The front of a mower's top cover is left open for its sensors, and this piece closes it around them. Datum: the lawn under the rear axle's middle, x right, y forward, z up, in mm.

The cover's opening runs from z = 204 to 261.2. Its ends lie at y = 377.8 at the bottom and 381.3 at the top. Up to z = 217 in front and 225 at the ends, the body's shell surrounds the piece, with its edge 0.4 outside the surface. At z = 240 the outer surface should pass near (0, 440), (±119, 427) and (±147, 397), and flow into the cover.

A bracket behind has its front face at y = 400, and takes 3.5 mm thread-forming screws from its rear at x = ±92, z = 234. It carries these, all sealed:
- a LiDAR, 70.5 × 27, face at y = 437.5, centre x = −33, z = 237;
- a 140 degree camera, face at y = 428 and lens at y = 430, at x = 35.5, z = 242;
- a lamp, 14.4 × 8.8, face at y = 435, at x = 76, z = 252.5.

Nothing may cover their view. Branches scrape over it. 50,000 a year.

The sensors are sealed themselves, so they look out through openings, and no window can get dirty or scratched in front of them. That leaves a frame with narrow bars, which branches hit; polycarbonate is tough enough for it at 3 mm.

The LiDAR's opening is 0.3 mm larger than the unit on each side, so its face fills the hole. The camera sits about 12 mm back from the surface. A plain hole would cut off its picture, so its recess flares from 29.5 × 15.5 mm at the camera's face to about 57 × 34 at the front, which leaves it about 70 degrees to each side. The lamp has its own small opening, and a row of twelve slots lies above the LiDAR.

Two bosses reach back to the bracket, so the screws stay hidden and the visor lines up with the sensors rather than with the cover. It is injection moulded and drawn forward, the way all openings face. Its ends follow the cover's leaning seam, with a gap of 0.2 mm there and along the top.

CAD program (CadQuery, mm):

```python
"""Visor."""

import math
import cadquery as cq

WALL = 3
SHUT_OFF = 3.5  # degrees by which an edge leans where the halves of its mould shut on each other
SHUT_OFF_SLOPE = math.tan(math.radians(SHUT_OFF))
TAIL_SEAM_Z = 172.4
FIN_X, FLANK_X = 192.6, 209
TAIL = [
    ((0, -143), (0, -132.5), (0, -128, 188), (0, -100, 208.5)),
    ((70, -142.6), (70, -131.7), (70, -127.2, 188), (60, -99, 209.5)),
    ((125, -141.8), (125, -130), (116, -124.7, 191), (95, -95, 214)),
    ((165, -140.8), (165, -128), (140, -121, 198), (115, -88, 222)),
    ((FIN_X, -139.8), (FIN_X, -126.5), (152, -117, 205), (126, -80, 229))]
FLANK = [
    ((210, -126), (FLANK_X, -110, TAIL_SEAM_Z), (*TAIL[-1][1], TAIL_SEAM_Z), *TAIL[-1][2:], 0),
    ((210.4, -102), (FLANK_X, -96, 191), (FIN_X, -115, 201), (161, -112, 213), (133, -73, 234), 0),
    ((210.8, -80), (FLANK_X, -77, 209), (FIN_X, -98, 230), (171, -98, 231), (142, -60, 242), 0),
    ((211.2, -54), (FLANK_X, -52, 224), (FIN_X, -70, 256), (175, -70, 257.5), (150, -42, 250), 0),
    ((211.6, -26), (FLANK_X, -25, 232.5), (FIN_X, -35, 271.5), (175.7, -35, 273.5), (155, -20, 255), 0),
    ((212, 5), (FLANK_X, 5, 235), (FIN_X, 5, 275.5), (175.7, 5, 278), (156.5, 10, 256.5), 0),
    ((213, 52), (FLANK_X, 50, 227), (FIN_X, 55, 268), (175.7, 55, 270), (157, 55, 251), 0),
    ((214, 112), (208, 108, 198), (190, 115, 243), (175, 115, 246), (157, 115, 238), 0),
    ((200.5, 200), (196, 195, 176), (185, 195, 209), (173, 195, 220), (157, 195, 230), 0.4),
    ((199, 285), (195, 285, 171), (184, 285, 200), (172, 285, 216), (157, 285, 228), 0.7),
    ((198, 385), (194, 383, 167), (183, 372, 196), (171, 361, 213), (156.5, 350, 227), 0.8),
    ((185, 463), (181.5, 460, 162), (171, 441, 190), (161, 420, 209), (149, 398, 223), 0.9),
    ((143, 502), (141, 498.5, 158), (135, 478, 186), (128, 455, 205), (120, 429, 219), 1),
    ((75, 513.5), (74, 510, 156.5), (73, 490, 184), (72, 467, 203), (70, 440.5, 217.5), 1),
    ((0, 515.5), (0, 512, 156), (0, 492, 184), (0, 469, 203), (0, 442, 217), 1)]
SCOOP = [(32, 226, 36, 41), (32, 227, 36, 41), (30, 231, 34, 39), (25, 235, 29, 34), (20, 239, 24, 28.5), (16, 242, 19.5, 23.5),
         (10, 248, 13, 16.5), (5, 254, 7.5, 10.5), (2.2, 258.5, 3.8, 6.5), (1.4, 259.5, 2.4, 4.8), (1.5, 257, 2.7, 5), (1.5, 250, 2.8, 5.2),
         (1.5, 246, 2.8, 5.2), (1.5, 245, 2.8, 5.2), (1.5, 244, 2.8, 5.5), (1.8, 242, 3.4, 8), (2, 240, 4, 11), (2, 240, 4, 12), (2, 240, 4, 12)]
COVER_Z, RIM_LOW_Z, RIM_Z = 204, 263, 269.5
VISOR_Y, VISOR_TOP = 378, 261
CAMERA_X, CAMERA_Z, LIDAR_X, LIDAR_Z, LAMP_X, LAMP_Z = 35.5, 242, -33, 237, 76, 252.5
LIDAR_W = 70.5
LIDAR_H = 27
CAMERA_FACE_Y = 428
BRACKET_Y = 400
VISOR_SCREWS = [(-92, 234), (92, 234)]
PILOT = {2.2: 1.7, 2.9: 2.3, 3.5: 2.8, 4.2: 3.3}  # holes for thread-forming screws
UP = cq.Vector(0, 0, 1)
FORWARD = cq.Vector(0, 1, 0)


def peg(at, d, length, way, draft):
    """A round feature from at along way, d across at its start; it narrows by the draft."""
    return cq.Solid.makeCone(d / 2, d / 2 - length * math.tan(math.radians(draft)), length, cq.Vector(*at), way)


def pair(shape):
    return [shape, shape.mirror("YZ")]


FINE = 3  # points of a rail from one station to the next


def flowing(rows, steps):
    """Rows on curves that pass through the given ones and never overshoot. At the ends only the first number changes."""
    rates = [[(v - u) / h for u, v in zip(a, b)] for a, b, h in zip(rows, rows[1:], steps)]
    ends = [[r[0], *[0] * (len(r) - 1)] for r in (rates[0], rates[-1])]
    slopes = [ends[0], *([2 * p * q / (p + q) if p * q > 0 else 0 for p, q in zip(a, b)] for a, b in zip(rates, rates[1:])), ends[1]]
    out = []
    for k, h in enumerate(steps):
        for t in (i / FINE for i in range(FINE)):
            out.append([(1 + 2 * t) * (1 - t) ** 2 * a + t * (1 - t) ** 2 * h * p + t * t * (3 - 2 * t) * b + t * t * (t - 1) * h * q
                        for a, b, p, q in zip(rows[k], rows[k + 1], slopes[k], slopes[k + 1])])
    return [*out, list(rows[-1])]


def rail(rows, steps):
    return [cq.Vector(*p) for p in flowing(rows, steps)]


def heading(line, k):
    return cq.Vector(1 if k == 0 else -1, 0, 0) if line[k].x == 0 else line[min(k + 1, len(line) - 1)] - line[max(k - 1, 0)]


def normals(line, low, high):
    """The outward normals, along line, of the band between the rails low and high."""
    return [heading(line, k).cross(b - a).normalized() for k, (a, b) in enumerate(zip(low, high))]


def inset(line, by, z):
    """The rail moved inward in plan, and to the height z."""
    z = z if isinstance(z, list) else [z] * len(line)
    moved = [p + UP.cross(heading(line, k)).normalized() * by[k] for k, p in enumerate(line)]
    return [cq.Vector(p.x, p.y, h) for p, h in zip(moved, z)]


def sunk(rails, depth):
    """The rails of the surface that lies depth under this one, mitred at every crease."""
    out = []
    for j, line in enumerate(rails):
        below = normals(line, rails[max(j - 1, 0)], rails[max(j, 1)])
        above = normals(line, line, rails[j + 1]) if j + 1 < len(rails) else [UP] * len(line)
        moves = [(m + n) / (1 + m.dot(n)) for m, n in zip(below, above)]
        out.append([p - m * depth for p, m in zip(line, moves)])
    out[0] = [cq.Vector(p.x, p.y, rails[0][0].z - depth) for p in out[0]]
    return out


def curve(line, steps):
    knots = [0]
    for h in steps:
        knots += [knots[-1] + h * (i + 1) / FINE for i in range(FINE)]
    return cq.Edge.makeSpline(line, parameters=knots)


def bands(rails, steps):
    """Faces from rail to rail."""
    return [cq.Face.makeRuledSurface(curve(low, steps), curve(high, steps)) for low, high in zip(rails, rails[1:])]


def closed(half, *rims):
    """The solid inside these faces, their mirror image and a flat face on each rim."""
    caps = [cq.Face.makeFromWires(cq.Wire.assembleEdges(pair(rim))) for rim in rims]
    return cq.Solid.makeSolid(cq.Shell.makeShell([f for face in half for f in pair(face)] + caps))


OPENING = [s[3] for s in TAIL[:-1]] + [s[4] for s in FLANK]
CREST = [s[2] for s in TAIL[:-1]] + [s[3] for s in FLANK]
STEPS = [(math.dist(a, b) + math.dist(c, d)) / 2 for a, b, c, d in zip(OPENING, OPENING[1:], CREST, CREST[1:])]


def cover_hull(depth=0):
    """The top cover's outer form from its foot to its flat rim, as one solid, depth under its skin."""
    opening = rail(OPENING, STEPS)
    _, knee, knee_z, low, high = map(list, zip(*flowing([(0, *s) for s in SCOOP], STEPS)))
    foot = inset(opening, [-0.014 * (p.z - COVER_Z) for p in opening], COVER_Z)
    rails = sunk([foot, opening, inset(opening, knee, knee_z), inset(opening, low, RIM_LOW_Z), inset(opening, high, RIM_Z)], depth)
    return closed(bands(rails, STEPS), curve(rails[0], STEPS), curve(rails[-1], STEPS))


def visor_seam(z):
    """Where the visor's ends meet the top cover at this height."""
    return VISOR_Y + (z - COVER_Z) * SHUT_OFF_SLOPE


def visor_room():
    return (
        cq.Workplane("YZ", origin=(-200, 0, 0))
        .polyline([(visor_seam(150), 150), (520, 150), (520, VISOR_TOP), (visor_seam(VISOR_TOP), VISOR_TOP)])
        .close()
        .extrude(400)
    )


def pane(x, z, w, h, r, y):
    """The outline of an upright rounded rectangle at y."""
    wire = cq.Workplane("XZ", origin=(x, y, z)).rect(w, h).val()
    return wire.fillet2D(r, wire.Vertices())


def window(x, z, w, h, r):
    """A cutter for a rounded opening through the visor's front."""
    return cq.Workplane("XZ", origin=(x, 430, z)).rect(w, h).extrude(-20).edges("|Y").fillet(r)


def camera_recess(more=0.0):
    return cq.Solid.makeLoft([
        pane(CAMERA_X, 240, 61 + more, 37 + more, 4 + more / 2, 441.5),
        pane(CAMERA_X, CAMERA_Z - 0.5, 29.5 + more, 15.5 + more, 1.5 + more / 2, CAMERA_FACE_Y + 0.3),
    ], True)


slots = (
    cq.Workplane("XZ", origin=(LIDAR_X, 430, 255.2))
    .rarray(5.5, 1, 12, 1)
    .rect(2.4, 4.2)
    .extrude(-20)
    .edges("|Y")
    .fillet(0.6)
)

mid_wall = cover_hull(WALL / 2)
visor = (
    cq.Workplane(obj=cover_hull())
    .cut(cq.Workplane(obj=cover_hull(WALL)))
    .intersect(visor_room())
    .union(cq.Workplane(obj=camera_recess(6.5)).intersect(cq.Workplane(obj=mid_wall)))
    .cut(cq.Workplane(obj=camera_recess()))
    .cut(window(LIDAR_X, LIDAR_Z, LIDAR_W + 0.6, LIDAR_H + 0.6, 3.3))
    .cut(window(LAMP_X, LAMP_Z, 15, 9.5, 3))
    .cut(slots)
)
for x, z in VISOR_SCREWS:
    boss = cq.Workplane(obj=peg((x, BRACKET_Y, z), 7.8, 50, FORWARD, -1)).intersect(cq.Workplane(obj=mid_wall))
    pilot = cq.Workplane(obj=peg((x, BRACKET_Y, z), PILOT[3.5], 31, FORWARD, 0.52))
    visor = visor.union(boss).cut(pilot)

result = visor
```
